A cleaning robot drags a wet cloth behind its wheels. This plate carries the cloth and clips under the chassis by hand.

Datum: robot centre on the chassis underside, 10 mm above the floor, y forward.
- Room: y = -40 to -125, within 135 mm of the centre.
- The cloth needs the lowest 4 mm. Three fastening strips sewn on it, 80 x 16 mm, lie at (±60, -56) and (0, -104); with their counterparts they are 1.6 mm thick.
- Four nozzles at x = ±15 and ±45, y = -83, reach 2 mm down.
- Chassis slots at (±94, -56): 5.4 mm across, 4.25 mm fore and aft, 2.5 mm deep.
- Openings 10.8 mm wide and 2.35 mm fore and aft at x = ±72, just behind y = -99.85; ledges ahead of them, 6.95 mm up. Free height 12 mm.

If the cloth snags, the wheels pull with 20 N. It is taken off weekly, wet. 100,000 a year.

The plate must be stiff in 6 mm of height, stay sound when wet, and snap on for years. I mould it in ABS as a shallow tray: a 2.5 mm floor, a 2 mm wall all round and five ribs, reaching from y = -44 to -116.

Drag and holding are kept apart. Two pegs, about 4 mm thick, stand in the chassis slots and take the snag: 10 N each at under 5 mm gives some 7 MPa. The slots' extra width takes up shrinkage between the pegs.

Two hooks only hold the plate up. Each is 10.5 mm wide and 1.5 mm thick at its root. To pass its ledge it bends 0.7 mm over 11.1 mm, a strain of 1.3%. Barbs sloping at 45 degrees let go at a firm pull. Windows in the floor below the barbs let the mould form them without slides.

Slots of 18 x 9 mm under the nozzles pass the water to the cloth. Recesses 1.6 mm deep sink the strips, so the cloth lies flat.

CAD program (CadQuery, mm):

```python
"""Mop holder, as it hangs in the robot: z = 0 is the floor of the room, and the chassis's underside lies at z = 10."""

import math
import cadquery as cq

WALL, SHELL = 2, 2.5  # thickness of the tray's wall, and of its floor
RIB = 1.4
DRAFT = 0.7
SHUT_OFF = 4  # the lean of an edge along which one half of a mould shuts on the other
FLOOR_Z = 10
FLOOR_TOP = 12.5
CHANNEL_Y = -83
NOZZLES_X = (-45, -15, 15, 45)
MOP_R, MOP_Y, MOP_Z, MOP_PEG = 130, (-116, -44), 4, (94, -56)
MOP_CORNER = 8
MOP_HOOK, MOP_HOOK_Z = (72, -100, 1), 17  # x, y and the way that the barb points
TAPES, TAPE_L, TAPE_W, TAPE_T = [(-60, -56), (60, -56), (0, -104)], 80, 16, 0.8  # hook and loop, each half so thick
HOOK_W, HOOK_T, HOOK_BARB = 10.5, 1.4, 0.85


def level(z):
    return cq.Workplane("XY", origin=(0, 0, z))


def pairs(*places):
    """Each place, and its mirror image on the left."""
    return [(side * x, *rest) for x, *rest in places for side in (1, -1)]


def pads(length, width, radius, start, end):
    """A block with rounded corners at each of the tapes."""
    return level(start).pushPoints(TAPES).rect(length, width).extrude(end - start).edges("|Z").fillet(radius)


def snap_hook(x, y, way, root, catch):
    """Its barb has a ramp of 45 degrees below, so that a firm pull lets it go."""
    side = ((-HOOK_T - 0.1, root), (0.3 - HOOK_T, catch + 3), (-0.3, catch + 3), (HOOK_BARB, catch + 1), *hook_face(root, catch)[::-1])
    hook = (
        cq.Workplane("YZ", origin=(x, 0, 0))
        .polyline([(y + way * u, z) for u, z in side])
        .close()
        .extrude(HOOK_W, both=True)
    )
    return hook.intersect(hook_taper(x, y, root, catch))


def hook_taper(x, y, root, catch):
    """A hook narrows from its root on."""
    return level(root).center(x, y).rect(HOOK_W, 6).extrude(catch + 4 - root, taper=SHUT_OFF)


def hook_face(root, catch):
    return (0, root), (0, root + 1.5), (0.12, catch - 0.1), (HOOK_BARB, catch + HOOK_BARB - 0.22)


def mop_outline(z, grow=0):
    """A disc cut off at the front and at the back, with rounded corners."""
    inner = MOP_R - MOP_CORNER  # the corners' centres lie on this radius
    y0, y1 = MOP_Y[0] + MOP_CORNER, MOP_Y[1] - MOP_CORNER
    x0, x1 = math.sqrt(inner**2 - y0**2), math.sqrt(inner**2 - y1**2)
    k = (MOP_R + grow) / inner
    front, back = MOP_Y[0] - grow, MOP_Y[1] + grow
    return (
        level(z)
        .moveTo(-x0, front)
        .lineTo(x0, front)
        .tangentArcPoint((k * x0, k * y0), relative=False)
        .tangentArcPoint((k * x1, k * y1), relative=False)
        .tangentArcPoint((x1, back), relative=False)
        .lineTo(-x1, back)
        .tangentArcPoint((-k * x1, k * y1), relative=False)
        .tangentArcPoint((-k * x0, k * y0), relative=False)
        .tangentArcPoint((-x0, front), relative=False)
        .close()
    )


def mop_body(start, end, grow=0):
    """The outline taken from one level to another, narrowing by the draft on the way."""
    lean = abs(end - start) * math.tan(math.radians(DRAFT))
    wires = [mop_outline(start, grow).val(), mop_outline(end, grow - lean).val()]
    return cq.Workplane(obj=cq.Solid.makeLoft(wires, True))


holder = mop_body(MOP_Z, FLOOR_Z).cut(mop_body(FLOOR_Z, MOP_Z + SHELL, -WALL))

ribs = (
    level(MOP_Z + SHELL)
    .center(0, sum(MOP_Y) / 2)
    .rarray(30, 1, 5, 1)
    .rect(RIB, MOP_Y[1] - MOP_Y[0])
    .extrude(FLOOR_Z - MOP_Z - SHELL, taper=DRAFT)
    .intersect(mop_outline(MOP_Z + SHELL, -1).extrude(FLOOR_Z - MOP_Z - SHELL))
)
holder = holder.union(ribs)

nozzles = level(MOP_Z).pushPoints([(x, CHANNEL_Y) for x in NOZZLES_X]).slot2D(18, 9).extrude(SHELL)
holder = holder.cut(nozzles)

holder = holder.union(pads(TAPE_L + 3.4, TAPE_W + 3.4, 2, MOP_Z + SHELL, MOP_Z + 2 * TAPE_T + 1.6))
holder = holder.cut(pads(TAPE_L + 0.6, TAPE_W + 0.6, 0.5, MOP_Z, MOP_Z + 2 * TAPE_T))

for x, y in pairs(MOP_PEG):
    peg = (
        cq.Workplane("XZ", origin=(x, y, 0))
        .polyline([(0, MOP_Z + 2), (2.05, MOP_Z + 2), (1.97, FLOOR_TOP - 0.6), (1.5, FLOOR_TOP), (0, FLOOR_TOP)])
        .close()
        .revolve(360, (0, 0, 0), (0, 1, 0))
    )
    holder = holder.union(peg)

for x, y, way in pairs(MOP_HOOK):
    window = level(MOP_Z).center(x, y + way * 1.5).rect(12, 3).extrude(SHELL)  # window under the barb
    holder = holder.cut(window).union(snap_hook(x, y, way, MOP_Z + 1, MOP_HOOK_Z))

result = holder
```
